In a two-stage vacuum pump this rotor carries the outlet stage's two vanes and is driven by the rotor beside it. Datum: shaft axis, z = 0 and z = 20 at the plates that enclose the stage.

- Stator bore 60, centre 6 mm off the axis; the rotor nearly touches it on one side, with 0.015 gap.
- Two vanes 5.94 thick in line across the axis, stroke 12.
- End plate: 20 mm plain bore, 14 long, below z = 0.
- Centre plate: 20 mm plain bore from z = 20; its bearing land ends at 28.5. Both plates' bores have a 0.5 mm chamfer where they meet the stage.
- Drive: a fork slot 6 wide, from z = 29.5 to 34, parallel to the vanes.
- Gas load up to 125 N, shared by both bearings; 1,400 rpm in oil at 80 °C.
- End play about 0.04 in all.

Quantity: 5,000 a year.

Journals, drum and drive tongue are one piece of 42CrMo4, so nothing can work loose. It is turned, milled, broached, nitrided against wear and then ground.

The bore and its offset fix the drum at 60 − 12 − 0.03 = 47.97 mm. It is 19.96 mm long for the end play. The journals are 19.98 mm, giving 0.02 mm of play. The bearings' middles lie at z = −6.5 and 24.5 and the load at z = 10, so the shorter bearing takes 125 × 16.5 / 31 = 67 N and sees about 67 / (20 × 8) = 0.42 MPa.

One 6 mm slot runs right across the drum and takes both vanes, so they stay in line and a broach can pass straight through. Milling can only rough the slot out: between the journals a 6 mm cutter leaves corners of 3 mm radius, where the vanes' square ends would jam. The broach, or a wire cut in its place, must leave no more than 0.15 mm radius there. The two half drums are then joined only through the journals, by about 98 mm² on each side of the slot at each end. For 125 N that is ample.

The tongue is 5.94 mm wide and 4.5 mm long. It engages the fork over 4 mm and has 0.5 mm free at its tip. A tapered lead-in helps the journal into its bore.

The model, in CadQuery:

```python
"""Second rotor."""

from math import radians, tan
import cadquery as cq

BORE, OFFSET, SEAL_GAP = 60, 6, 0.015
ROTOR_D = BORE - 2 * OFFSET - 2 * SEAL_GAP
SECOND_L = 20
JOURNAL = 20
JOURNAL_PLAY = 0.02
SECOND_END_PLAY = 0.04
CONE_ANGLE = 20
STUB_L = 9
TONGUE_W = 5.94
TONGUE_L = 4.5
TAIL_L = 13
SLOT_RUNOUT = 0.2
VANE_T = 6


def turned(*profile):
    """A profile of (radius, z) revolved about z."""
    return cq.Workplane("XZ").polyline(profile).close().revolve(360, (0, 0, 0), (0, 1, 0))


def rotor_profile(length, play, tail, *steps):
    """(radius, z) from the tail journal over the drum to the steps of the driven end, each a (diameter, end, lead-in)."""
    r = (JOURNAL - JOURNAL_PLAY) / 2
    points = [(r - 0.5, -tail), (r, 0.5 - tail), (r, play / 2), (ROTOR_D / 2, play / 2), (ROTOR_D / 2, length - play / 2)]
    for d, end, cone in steps:
        points += [(d / 2, points[-1][1]), (d / 2, end - cone), (d / 2 - cone * tan(radians(CONE_ANGLE)), end)]
    return points


SECOND_ROTOR = rotor_profile(SECOND_L, SECOND_END_PLAY, TAIL_L, (JOURNAL - JOURNAL_PLAY, SECOND_L + STUB_L + TONGUE_L, 1))


def rotor(length, profile):
    body = turned((0, profile[0][1]), *profile, (0, profile[-1][1]))
    slot = cq.Workplane("XY", origin=(0, 0, length / 2)).box(BORE, VANE_T, length + 2 * SLOT_RUNOUT)
    return body.cut(slot)  # one slot takes both vanes


tongue_plane = cq.Workplane("XY", origin=(0, 0, SECOND_L + STUB_L))
around_tongue = (
    tongue_plane.circle(JOURNAL).extrude(TONGUE_L)
    .cut(tongue_plane.rect(BORE, TONGUE_W).extrude(TONGUE_L))
)

result = rotor(SECOND_L, SECOND_ROTOR).cut(around_tongue)
```
